Job: hold a downward-looking optical sensor at the front of a rail robot, where it spots the pipe loop at the row's end.

The sensor is a threaded M12 barrel, 52 mm long, with two lock nuts 18 mm across flats. Its axis is vertical, 25.5 mm in front of the chassis' front plate. Its lower end hangs 24 mm below the chassis underside, and nothing but the sensor and its nut may go below that underside. The plate has two captive M4 nuts on the sensor's centreline, 20 and 36 mm above the underside. The nose box closes the space 48 mm above the underside. Leaves and stems may drag at the sensor's tip with 50 N, fore or aft. Expect drips. 40 a year.

The sensor stands clear of the plate and is clamped by its own two nuts, so it needs a flat shelf with one hole. A folded angle gives that shelf and a leg for the two screws. It is 3 mm S235, laser cut, bent once and powder coated.

The shelf's lower face lies level with the chassis underside. Its 12.3 mm hole is 25.5 mm out, and the shelf ends 12 mm beyond, which equals half its 24 mm width, so the nuts bear all round. The lower nut and the sensor's tip are all that hangs below.

The leg is 44 mm high, 4 mm short of the nose box. Its two 4.5 mm holes lie one above the other, so the bracket can't turn.

A pull of 50 N at the tip acts 44 mm below the lower screw: 2.2 N m. On the 19.5 mm of width left beside that hole this is 75 MPa, well within the steel.

The part in CadQuery (millimetres):

```python
"""Sensor bracket. Origin on the chassis plate's front face, level with the chassis underside and in line with the screws.
It is drawn turned round: y runs forward from the plate, and FRONT points back at it."""

import cadquery as cq

FRONT = (0, -1, 0)
CLEAR = {2.5: 2.9, 3: 3.4, 4: 4.5, 5: 5.5, 6: 6.6, 8: 9, 10: 11}
SENSOR_D = 12
cover_t = 1.5
bracket_t = 3
finder_y = -24
finder_z = 80
finder_bracket_w = 24
finder_screw_z = (100, 116)


def angle_bracket(w, leg, foot, t):
    """The leg rises along z, the foot lies along y; the bend has an inside radius of t."""
    return (
        cq.Workplane("YZ")
        .moveTo(0, leg)
        .lineTo(0, 2 * t)
        .tangentArcPoint((2 * t, 0), relative=False)
        .lineTo(foot, 0)
        .lineTo(foot, t)
        .lineTo(2 * t, t)
        .tangentArcPoint((t, 2 * t), relative=False)
        .lineTo(t, leg)
        .close()
        .extrude(w / 2, both=True)
    )


sensor_hole = (
    cq.Workplane("XY")
    .center(0, cover_t - finder_y)
    .circle((SENSOR_D + 0.3) / 2)
    .extrude(bracket_t)
)
screw_holes = (
    cq.Workplane(cq.Plane(origin=(0, 0, 0), xDir=(1, 0, 0), normal=FRONT))
    .pushPoints([(0, z - finder_z) for z in finder_screw_z])
    .circle(CLEAR[4] / 2)
    .extrude(-bracket_t)
)

result = (
    angle_bracket(
        finder_bracket_w,
        finder_screw_z[1] - finder_z + 8,
        cover_t - finder_y + finder_bracket_w / 2,
        bracket_t,
    )
    .cut(sensor_hole)
    .cut(screw_holes)
)
```
